An overhead gantry hangs between four posts. Each post ends in a bracket of two upright plates, and this piece closes the bracket and carries the gantry. Heights are from the gantry's underside, widths from the post's middle.

- Gantry side: a 5 mm steel wall, 430 mm high, with 16 mm holes at ±30 mm, 140 and 230 mm up.
- Shims of 0 to 8 mm fill the gap between wall and flange.
- Screws are put in from inside the gantry; behind the flange is only the narrow bracket, open from below.
- Bracket plates: 6 mm thick, from 20 to 410 mm up. They are centred at ±93 mm on two posts and at ±53 mm on the other two.
- Load on each: 1.2 kN down, and 4 kN along the gantry when its carriage hits the end buffers.
- The same piece must suit all posts.
- 100 are needed a year.

Nuts would have to be held by feel inside the narrow bracket, so the thread goes into this piece. It is 10 mm S235 plate, laser-cut, with four M10 threads. That gives one diameter of thread. With 8 mm of shims, a 25 mm screw on a 4 mm washer still engages 8 mm.

The 16 mm holes in the gantry give no positive seat, so friction must hold. Four screws at about 25 kN and a friction of 0.15 hold 15 kN, against 4.2 kN from weight and buffer together.

The width is set by the wider bracket. Its plates end at ±96 mm, and a 210 mm flange leaves 9 mm outside them for the weld. On the narrower posts it simply overhangs, which costs less trouble than a second piece.

It is 410 mm high, 10 mm beyond the bracket plates at top and bottom for the weld, and stays within the gantry's wall.

The model, in CadQuery:

```python
"""Knee flange. Heights (z) are from the floor; the gantry's underside lies at z = 2380."""

import cadquery as cq

KNEE_Z = (2400, 2790)
KNEE_FLANGE_T = 10
KNEE_SCREWS = [(x, z) for x in (-30, 30) for z in (2520, 2610)]

plate = (
    cq.Workplane("XZ")
    .center(0, (KNEE_Z[0] + KNEE_Z[1]) / 2)
    .rect(2 * 105, KNEE_Z[1] - KNEE_Z[0] + 2 * 10)
    .extrude(KNEE_FLANGE_T / 2, both=True)
    .edges("|Y")
    .fillet(8)
)
holes = (
    cq.Workplane("XZ")
    .pushPoints(KNEE_SCREWS)
    .circle(10 / 2)
    .extrude(KNEE_FLANGE_T, both=True)
)

result = plate.cut(holes)
```
